A delivery robot's touchscreen is screwed up against the back of a moulded face. Guests wipe the face, and sometimes spill on it. This part closes the joint between the two.

- The screen's flat bezel measures 235 × 139 mm.
- The window in the face measures 224 × 126 mm, on the same centre.
- With its six M3 screws tight, the bezel stands 1.0 mm behind the face. The screws lie outside the bezel.
- The part must stay out of sight in the window and must not bend the screen.
- It should take up small unevenness in the moulding.
- The screen may be removed and refitted by a dealer.
- 1,000 a year.

The joint is a frame 5.5 mm wide at the sides and 6.5 mm above and below, with a fixed 1.0 mm gap. A solid rubber sheet would need far more force to fill an uneven gap, and six small screws on a glass screen should not supply it. Closed-cell foam yields easily and does not soak up a spill.

I make it 1.5 mm thick, so that the screws squeeze it by a third. Foam of 1.0 mm would only just touch, and any hollow in the moulding would leak.

The outline follows the bezel and the opening follows the window, both with 2 mm corners, so almost nothing shows from the front. A steel-rule die cuts it from a roll, at little cost for the tool.

CAD program (CadQuery, mm):

```python
"""Screen gasket. Closed-cell foam between the screen's bezel and the face."""

import cadquery as cq

SCREEN_SIZE = (223, 125)
BEZEL_SIZE = (235, 139, 6.5)
SCREEN_PLAY = 0.5
GASKET_T = 1.5
GASKET_CORNER = 2
SCREEN_WINDOW = [size + 2 * SCREEN_PLAY for size in SCREEN_SIZE]

window = (
    cq.Workplane("XY")
    .rect(*SCREEN_WINDOW)
    .extrude(GASKET_T)
    .edges("|Z")
    .fillet(GASKET_CORNER)
)

gasket = (
    cq.Workplane("XY")
    .rect(*BEZEL_SIZE[:2])
    .extrude(GASKET_T)
    .edges("|Z")
    .fillet(GASKET_CORNER)
    .cut(window)
)

result = gasket
```
